- Purpose: keep two neighbouring phases' blades apart along their common shaft in a 12 kV disconnector.
- Shaft: an insulating hexagon, 24 mm across flats, pushed through blades and sleeve at assembly. Shaft and blades turn together, 90° in all.
- Blades: their facing sides are 132 mm apart. Each has a hexagonal hole that measures 27.9 mm over its corners, in a round 50 mm hub.
- Voltage between the two ends: 12 kV in service, 42 kV for one minute in test.
- Force along the shaft: about 360 N, from a 50 kA peak in blades 109 mm long.
- Surroundings: dry SF6 in a tank that can't be opened again for 30 years.
- Quantity: 1,600 a year.

Both ends touch live copper of different phases, so the spacer has to be an insulator along its whole length, and stiff enough not to creep in 30 years without access. Wound glass-epoxy tube, G10, does both.

The length is 131.4 mm. This leaves 0.3 mm at each end, so the sleeve drops between the blades before the shaft is pushed in, yet they can hardly shift. In the one-minute test its surface sees 42 / 131 = 0.32 kV/mm.

A bore of 28 mm slides over the hexagon's 27.7 mm corners, so no hexagonal hole has to be cut. It is also just larger than the blades' holes, and the whole end face therefore lands on copper. With 36 mm outside, that face is 402 mm², and 360 N presses on it with only 0.9 MPa.

The tube is bought to section and sawn to length; nothing else needs machining.

The part in build123d (millimetres):

```python
"""Middle sleeve."""

from build123d import *

def offset_to(spot, origin):
    return (spot[0] - origin[0], spot[1] - origin[1], *spot[2:])


ORIGIN = (0, 0)
POLE_PITCH = 150
BAR = 8
BLADE_T = 5
SLEEVE_D = 36
SLEEVE_BORE = 28
SLEEVE_FLOAT = 0.3
PLANES = {"x": (Plane.YZ, 1), "y": (Plane.XZ, -1), "z": (Plane.XY, 1)}


def discs(diameter, *spots, origin=ORIGIN):
    with BuildSketch() as outline:
        with Locations(*[offset_to(s, origin) for s in spots or [origin]]):
            Circle(diameter / 2)
    return outline.sketch


def pad(axis, start, end, *outlines, less=(), mode=Mode.ADD):
    """Sketches outlines square to the axis (x: y, z; y: x, z; z: x, y) and extrudes them from start to end."""
    plane, way = PLANES[axis]
    with BuildSketch(plane.offset(way * start)) as section:
        add(outlines)
        if less:
            add(less, mode=Mode.SUBTRACT)
    extrude(section.sketch, amount=way * (end - start), dir=plane.z_dir, mode=mode)


def flat_piece(thick, *outlines, less=(), axis="y"):
    with BuildPart() as piece:
        pad(axis, 0, thick, *outlines, less=less)
    return piece.part


def ring(outer, bore, length, axis="y"):
    return flat_piece(length, discs(outer), less=[discs(bore)], axis=axis)


start = BAR + BLADE_T
end = POLE_PITCH - BLADE_T

result = ring(SLEEVE_D, SLEEVE_BORE, end - start - 2 * SLEEVE_FLOAT)
```
